- The back and top of a life-size robot head. It should read as thick, swept-back hair in angular shapes, in black.
- Datum: the head's nod axis, in the middle; distances are ahead, behind and up.
- Head frame: an oval ring plate 126 wide, from 21 to 158 above the axis, between 20 and 26 ahead. The face mask begins in front of it.
- Fixing: two lugs with outer faces at ±63, 14 ahead and 74 up, for 2.9 mm tapping screws from the sides.
- Neck parts stand inside, up to 81 above the axis and 23 behind it. The head nods 20° each way and sinks 23° back without power.
- Weight behind the axis loads the nod drive, so keep it light.
- Visitors may touch it. Two a year.

Hair of this kind is full of undercuts, and only two are needed a year. Printing in PA12 powder needs no supports and no mould.

The base is a smooth shell, 136 mm wide at most, with a 2.4 mm wall that thins to about 1.5 mm where the back rounds in. It slips over the ring plate with 0.6 mm of room.

On it stand 22 six-sided locks, mirrored left and right, and one small spike on the right to break the symmetry. Solid locks would put most of their weight far behind the axis. They are therefore tubes, open at their tips, where the loose powder runs out. As drawn, their walls are about 2.5 mm at the tips but 5 to 7 mm where the locks flare, because the bore does not widen with them, and some locks keep a solid root, up to about 17 mm of it outside the shell. Both are needless weight behind the axis: before printing, the bore must start at the shell and widen with the flare, to leave about 2.5 mm. The shell stays whole beneath them, so no lock opens into the head.

The underside is cut away up to 25 mm above the axis and back to 38 mm behind it, which lets the neck swing inside as the head nods.

Two 9 mm bosses reach inward to the lugs. The screws go in from the sides, and their heads lie on the shell's surface, about 2.4 mm proud.

CAD program (CadQuery, mm):

```python
"""Skull. z counts up from the floor and the face looks toward -y; the nod axis runs along x at y = 50, z = 1635."""

import math
import cadquery as cq

BOTH = (-1, 1)


def sin(degrees):
    return math.sin(math.radians(degrees))


def cos(degrees):
    return math.cos(math.radians(degrees))


def ring_of(radius, count, start=0):
    return [(radius * cos(start + 360 * k / count), radius * sin(start + 360 * k / count)) for k in range(count)]


CLEAR = {2.9: 3.3}
MASK_BACK = 24
SKULL_ROWS = [(MASK_BACK + 0.3, 66, 1622, 1796), (60, 68, 1628, 1799), (100, 66, 1640, 1793), (135, 56, 1656, 1776), (158, 39, 1676, 1755), (168, 18, 1697, 1733)]  # y, half width, bottom, top
SKULL_SCREWS = [(cq.Vector(s * 67, 36, 1709), cq.Vector(s, 0, 0)) for s in BOTH]
LOCKS = [  # root, tip and width of each faceted lock on the left side
    ((48, 50, 1760), (70, 78, 1764), 36), ((46, 85, 1760), (92, 122, 1772), 42), ((36, 120, 1752), (112, 196, 1784), 42), ((16, 100, 1768), (38, 165, 1793), 38),
    ((54, 58, 1718), (78, 84, 1716), 42), ((52, 95, 1716), (98, 135, 1722), 46), ((36, 130, 1712), (104, 184, 1726), 44), ((12, 145, 1725), (30, 205, 1745), 40),
    ((48, 72, 1686), (80, 100, 1682), 34), ((44, 108, 1682), (104, 150, 1668), 40), ((18, 130, 1680), (44, 185, 1668), 40)]
SPIKE = ((-94, 134, 1662), (-114, 144, 1619), 17)  # on the right side only


def holes(d, depth, start=0):
    """A hole (or a boss) under each screw's seat, from start to depth; a negative start lies above the seat."""
    return cq.Workplane("XY").newObject(
        [cq.Solid.makeCylinder(d / 2, depth - start, seat - out * depth, out) for seat, out in SKULL_SCREWS]
    )


def hoop(half, low, high, y, fullness=2.4):
    """A smooth closed section at y: half as wide, from low to high."""
    points = []
    for a in range(90, 450, 15):
        r = (abs(cos(a)) ** fullness + abs(sin(a)) ** fullness) ** (-1 / fullness)
        points.append(cq.Vector(half * r * cos(a), y, (low + high) / 2 + (high - low) / 2 * r * sin(a)))
    edge = cq.Edge.makeSpline(points, periodic=True, parameters=list(range(len(points) + 1)))
    return cq.Wire.assembleEdges([edge])


def skull_body(inset, rows=SKULL_ROWS):
    sections = []
    for k, (y, half, low, high) in enumerate(rows):
        shift = inset * (1 if k == len(rows) - 1 else 0.5 * (k == 0))
        sections.append(hoop(half - inset, low + inset, high - inset, y - shift))
    return cq.Workplane(obj=cq.Solid.makeLoft(sections))


def lock(root, tip, width, inset=0):
    """A faceted tube that flares toward its tip."""
    along = cq.Vector(*tip) - cq.Vector(*root)
    length = along.Length
    plane = cq.Plane(origin=root, xDir=cq.Vector(0, 0, 1).cross(along), normal=along)
    rows = ((0, 0.8), (0.55, 0.9), (0.62, 1), (0.9, 1), (1, 0.82)) if not inset else ((0.3, 0.8), (1.02, 0.78))
    sections = [
        cq.Wire.makePolygon(
            [plane.toWorldCoords((u, v * 1.12, t * length)) for u, v in ring_of(f * width / 2 - inset, 6, 30)],
            close=True,
        )
        for t, f in rows
    ]
    return cq.Solid.makeLoft(sections, True)


def make_skull():
    """The locks are hollow from their tips inward, though some keep a solid root; the shell's wall stays whole under them."""
    locks = [((s * a[0], *a[1:]), (s * b[0], *b[1:]), w) for a, b, w in LOCKS for s in BOTH]
    hollows = cq.Workplane("XY").newObject([lock(*each, 2.2) for each in locks])
    neck = (
        cq.Workplane("YZ")
        .polyline([(0, 1600), (0, 1660), (88, 1660), (100, 1600)])
        .close()
        .extrude(60, both=True)
        .edges(cq.selectors.NearestToPointSelector((0, 88, 1660)))
        .fillet(10)
    )
    return (
        cq.Workplane("XY")
        .newObject([lock(*each) for each in [*locks, SPIKE]])
        .combine(clean=False)
        .cut(hollows, clean=False)
        .union(skull_body(0), clean=False)
        .cut(skull_body(2.4), clean=False)
        .cut(neck)
        .union(holes(9, 4))
        .cut(holes(CLEAR[2.9], 5))
        .cut(holes(7, 0, -30))
    )


result = make_skull()
```
